The tailplane joins the two tail booms of our drone and carries fins and elevator. Datum: x aft of the nose, y from the centreline, z above the belly.

The booms are 16 mm carbon tubes at y = ±217.5, z = 120, ending at x = 1236; they are glued in. Each fin stands on a flat at z = 134 from x = 1155 to 1333, with a tongue 56 long, 7 thick and 23 deep at x = 1242 to 1298. The elevator hinges on the lower skin along x = 1289, from y = -182 to 182, and moves 14° each way. Its servo, 28 x 13 x 26, goes near the middle, and the lead runs to the right boom. A 6 x 4 carbon tube spans from boom to boom at x = 1180.

Air load reaches about 14 N at 22 m/s. The aircraft may not extend behind x = 1500. Make 400 a year, as light as you can, since weight here has to be balanced in the nose.

Every gram this far aft costs more in the nose, so I use bead foam, hollowed, and leave the bending to the carbon tube. With 14 N spread over 435 mm the tube sees 14 x 435 / 8 = 760 N mm over 17 mm³, or 45 MPa.

The section is symmetrical, 187 in chord and about 20 thick, since the tail must push both ways. Round each boom it swells to a body 38 wide, which leaves about 11 of foam beside the tube. The bodies are cut flat at z = 134 for the fins. The fin sockets start 6 behind the booms' ends, so they can go 24 deep without meeting the tubes.

The mould parts on the chord plane, and one slide forms both boom sockets. Four bays open downwards under a separate cover, below a top skin of 4. The slot for the carbon tube and the groove for the lead open the same way, so both are laid in before the cover is glued. The cover's panel ends at y = ±192, though, and alone it would leave the last 18 of the slot at each boom, and the last 20 of the groove at the right one, open below. So I ask the cover's designer for three foam tongues on its ends, flush with the skin round them and up to z = 116.9, just under tube and lead: one 18 long and 6 wide for each end of the slot, and one 20 long and 4.9 wide for the groove. The groove's tongue reaches under the boom, so its upper corner there is bevelled by 3.5. The tongues enter from below with the cover, so in this part slot and groove are open below all the way to the booms. The cover doesn't have the tongues yet; until it does, these ends stay open unless foam plugs of the same sizes are glued in. Reliefs behind the fixed hinge pads let the elevator's pads swing in.

The part in CadQuery (millimetres):

```python
"""Tailplane."""

import math
import cadquery as cq

GLUE = 0.1  # play of a glued seat
TRAILING_EDGE = 3  # of every trailing edge, as thin as beads fill
ARM_Y, ARM_Z = 217.5, 120
TUBE_D = 16
BOOM_END = 1236
EVEN_SIDED = [(0, 0), (0, 0.7), (0.15, 1.5), (0.5, 1), (1, 0)]
PANEL_SKIN = 4
TAIL_COVER, TAIL_BAYS = (-192, 192, 0.08, 0.625), [(-186, -114, 0.2, 0.605), (-109, -28, 0.2, 0.605), (22, 109, 0.2, 0.605), (114, 186, 0.2, 0.605)]
ELEVATOR_Y, ELEVATOR_X, ELEVATOR_HINGES, ELEVATOR_HORN = 182, 1289, (62, 302), 191
FLAP_GAP = 0.6
HINGE_PAD, HINGE_PAD_THICK = [(1.5, 13), (8, 13), (10, 18), (18.5, 18)], 6
HINGE_RELIEF = 1  # deeper, and wider on each side, than a fixed pad's seat, where the moving pad swings in
HORN_AFT = 21
HORN_PIN = (-17, 12)
ROD_LONG = 80
SERVO_X, SERVO_Y, SERVO_THICK, SERVO_ARM = (-7, 21), (-30, -4), 13, 15  # 17 g servo about its shaft
TAIL_X, TAIL_HALF_THICK = (1150, 1337), 10
TAIL_POD = [(1146, 10.5, 109, 131, 2, 2, 121), (1152, 14, 106, 135, 2, 2, 121), (1168, 17.5, 103, 138, 2.2, 2, 121), (1200, 19, 101, 139, 2.3, 2, 121), (1270, 19, 101, 139, 2.3, 2, 121),
            (1305, 17, 104, 138, 2.3, 2, 121), (1326, 12, 109, 137, 2.4, 2, 121), (1338, 5, 115, 135.5, 2.6, 2, 121)]
TAIL_SPAR_X, TAIL_SPAR_D, TAIL_GROOVE_X = 1180, 6, 1193
FIN_X, FIN_Z = 1155, 134
FIN_TONGUE = ((87, 143), 23, 3.5)  # along the root, depth, half thickness


def extent(limits):
    return limits[1] - limits[0]


def about(centre, size):
    return centre - size / 2, centre + size / 2


def both_sides(edge):
    """A closed outline from the points of its right half."""
    return [*((x, -y) for x, y in edge), *reversed(edge)]


def prism(points, z, radius=0, at=cq.Plane.XY()):
    """The outline, extruded between the heights z over the plane at, with its upright corners rounded."""
    body = cq.Workplane(at).workplane(offset=z[0]).polyline(points).close().extrude(extent(z))
    return body.edges(cq.selectors.ParallelDirSelector(at.zDir)).fillet(radius) if radius else body


def slab(x, y, z, radius=0, at=cq.Plane.XY()):
    """A block between limits, with its upright corners rounded."""
    return prism([(x[0], y[0]), (x[1], y[0]), (x[1], y[1]), (x[0], y[1])], z, radius, at)


def even(rows, count, keys):
    """Rows at even steps, on curves through the given ones that never overshoot."""
    steps = [math.hypot(b[0] - a[0], max(abs(b[k] - a[k]) for k in keys)) for a, b in zip(rows, rows[1:])]
    rates = [[(v - u) / h for u, v in zip(a, b)] for a, b, h in zip(rows, rows[1:], steps)]
    slopes = [rates[0], *([2 * p * q / (p + q) if p * q > 0 else 0 for p, q in zip(a, b)] for a, b in zip(rates, rates[1:])), rates[-1]]
    out = []
    for i in range(count):
        s, k = i * sum(steps) / (count - 1), 0
        while k < len(steps) - 1 and s > steps[k]:
            s, k = s - steps[k], k + 1
        t, h = s / steps[k], steps[k]
        out.append([(1 + 2 * t) * (1 - t) ** 2 * a + t * (1 - t) ** 2 * h * p + t * t * (3 - 2 * t) * b + t * t * (t - 1) * h * q
                    for a, b, p, q in zip(rows[k], rows[k + 1], slopes[k], slopes[k + 1])])
    return out


def hull_section(x, half, bottom, top, above, below, mid):
    """A rounded frame across x."""
    edges = []
    for w in (half, -half):
        for high, fullness in ((top - mid, above), (bottom - mid, below)):
            k = (8 * 2 ** (-1 / fullness) - 4) / 3
            edges.append(cq.Edge.makeBezier([cq.Vector(x, w, mid), cq.Vector(x, w, mid + high * k), cq.Vector(x, w * k, mid + high), cq.Vector(x, 0, mid + high)]))
    return cq.Wire.assembleEdges(edges)


def hull(rows, count):
    return cq.Solid.makeLoft([hull_section(*row) for row in even(rows, count, (1, 2, 3))])


def aerofoil(y):
    upper, lower = ([cq.Vector(tail_x(s), y, ARM_Z + side * (TAIL_HALF_THICK * h + TRAILING_EDGE / 2 * s)) for s, h in EVEN_SIDED]
                    for side in (1, -1))
    return cq.Wire.assembleEdges([cq.Edge.makeBezier(upper[::-1]), cq.Edge.makeBezier(lower), cq.Edge.makeLine(lower[-1], upper[-1])])


def ordinate(curve, share):
    """Height of a section's curve at a share of its chord."""
    low, high = 0, 1
    for _ in range(40):
        t = (low + high) / 2
        s, h = (sum(math.comb(4, i) * t ** i * (1 - t) ** (4 - i) * point[k] for i, point in enumerate(curve)) for k in (0, 1))
        low, high = (t, high) if s < share else (low, t)
    return h


def tail_x(share):
    return TAIL_X[0] + share * extent(TAIL_X)


def tail_z(x, side):
    share = (x - TAIL_X[0]) / extent(TAIL_X)
    return ARM_Z + side * (TAIL_HALF_THICK * ordinate(EVEN_SIDED, share) + TRAILING_EDGE / 2 * share)


def hinge_pad_plan(start):
    """A hinge pad, from start behind the hinge line."""
    return both_sides([(start, HINGE_PAD[0][1]), *HINGE_PAD[1:]])


# The elevator is hinged on the lower skin
HINGE_Z = tail_z(ELEVATOR_X, -1)


def depth(x, face):
    """Height of the upper (1) or lower (-1) skin over the hinge line, x behind it."""
    return tail_z(ELEVATOR_X + x, face) - HINGE_Z


def slope(x, face):
    return math.atan((depth(x - 8, face) - depth(x + 8, face)) / 16)


def hinge_seats():
    """Planes on the lower skin at the hinges, facing out, with x forward."""
    lean = slope(0, -1)
    return [cq.Plane(origin=(ELEVATOR_X, s - ELEVATOR_Y, HINGE_Z), xDir=(-math.cos(lean), 0, math.sin(lean)), normal=(-math.sin(lean), 0, -math.cos(lean)))
            for s in ELEVATOR_HINGES]


def servo_plane():
    """The servo's shaft, where its rod reaches the horn's pin."""
    lean = slope(HORN_AFT, 1)
    pin_x = HORN_AFT + HORN_PIN[0] * math.cos(lean) + HORN_PIN[1] * math.sin(lean)
    pin_z = depth(HORN_AFT, 1) - HORN_PIN[0] * math.sin(lean) + HORN_PIN[1] * math.cos(lean)
    shaft_z = depth(pin_x - ROD_LONG, 1) - SERVO_THICK / 2
    climb = math.asin((pin_z - shaft_z - SERVO_ARM) / ROD_LONG)
    return cq.Plane(origin=(ELEVATOR_X + pin_x - ROD_LONG * math.cos(climb), ELEVATOR_HORN - ELEVATOR_Y, HINGE_Z + shaft_z), xDir=(1, 0, 0), normal=(0, 0, 1))


def house_flap(body):
    """In the fixed surface: the cut-out, the seats of the hinge pads with their reliefs, and the servo's pocket."""
    body = body.cut(slab((ELEVATOR_X - FLAP_GAP, ELEVATOR_X - FLAP_GAP + 90), (-ELEVATOR_Y, ELEVATOR_Y), (90, 200)))
    pad_edge, pad_half = HINGE_PAD[0]
    for seat in hinge_seats():
        body = body.cut(prism(hinge_pad_plan(-3), (-HINGE_PAD_THICK, 3), 1.5, at=seat))
        body = body.cut(slab((-3, pad_edge), about(0, 2 * (pad_half + HINGE_RELIEF)), (-HINGE_PAD_THICK - HINGE_RELIEF, 3), at=seat))
    return servo_pocket(body)


def servo_pocket(body):
    servo, deep = servo_plane(), (-SERVO_THICK / 2, 15)
    return (
        body
        .cut(slab((SERVO_X[0] - GLUE, SERVO_X[1] + GLUE), (SERVO_Y[0] - GLUE, SERVO_Y[1] + 1), deep, at=servo))
        .cut(slab((SERVO_X[0] - 5.5, SERVO_X[1] + 5.5), (SERVO_Y[1] - 8, SERVO_Y[1] - 4), deep, at=servo))  # lugs
        .cut(slab((-11, 11), (SERVO_Y[1], 6), deep, 2, at=servo))  # the arm's swing
        .cut(slab((-23, 0), (SERVO_Y[0] - GLUE, 4), deep, at=servo))  # lead, plug and socket
    )


def panel(inner, outer, front, rear, grow=0):
    return slab((tail_x(front) - grow, tail_x(rear) + grow), (inner - grow, outer + grow), (90, 200), 5)


def hollow_panel(body, skin, cover, bays):
    """The seat of a panel's lower cover, and the bays between its ribs."""
    body = body.cut(panel(*cover, GLUE).cut(skin.translate((0, 0, PANEL_SKIN))))
    for bay in bays:
        body = body.cut(panel(*bay).intersect(skin.translate((0, 0, -PANEL_SKIN))))
    return body


along, deep, half = FIN_TONGUE
tail_skin = cq.Workplane(obj=cq.Solid.makeLoft([aerofoil(y) for y in (-ARM_Y, ARM_Y)]))
pod = cq.Workplane(obj=hull(TAIL_POD, 10))

tail = tail_skin.union(pod.translate((0, ARM_Y, 0))).union(pod.translate((0, -ARM_Y, 0)))
tail = tail.cut(slab((1100, 1400), (-300, 300), (FIN_Z, 200)))
tail = house_flap(tail)
tail = hollow_panel(tail, tail_skin, TAIL_COVER, TAIL_BAYS)
tail = tail.cut(
    cq.Workplane("YZ").workplane(offset=TAIL_X[0] - 20)
    .pushPoints([(ARM_Y, ARM_Z), (-ARM_Y, ARM_Z)])
    .circle((TUBE_D + GLUE) / 2)
    .extrude(BOOM_END - TAIL_X[0] + 20)
)
for y in (ARM_Y, -ARM_Y):
    tail = tail.cut(slab((FIN_X + along[0] - GLUE, FIN_X + along[1] + GLUE), about(y, 2 * half + GLUE), (FIN_Z - deep - 1, 150)))
tail = tail.cut(slab(about(TAIL_SPAR_X, TAIL_SPAR_D + GLUE), about(0, 2 * ARM_Y - TUBE_D + 2), (90, ARM_Z + TAIL_SPAR_D / 2)))  # slot for the carbon tube; its ends and the groove's stay open here, for the tongues asked for on the cover
tail = tail.cut(slab(about(TAIL_GROOVE_X, 5), (-22, ARM_Y - 5), (90, ARM_Z + 2)))  # groove for the servo's lead

result = tail
```
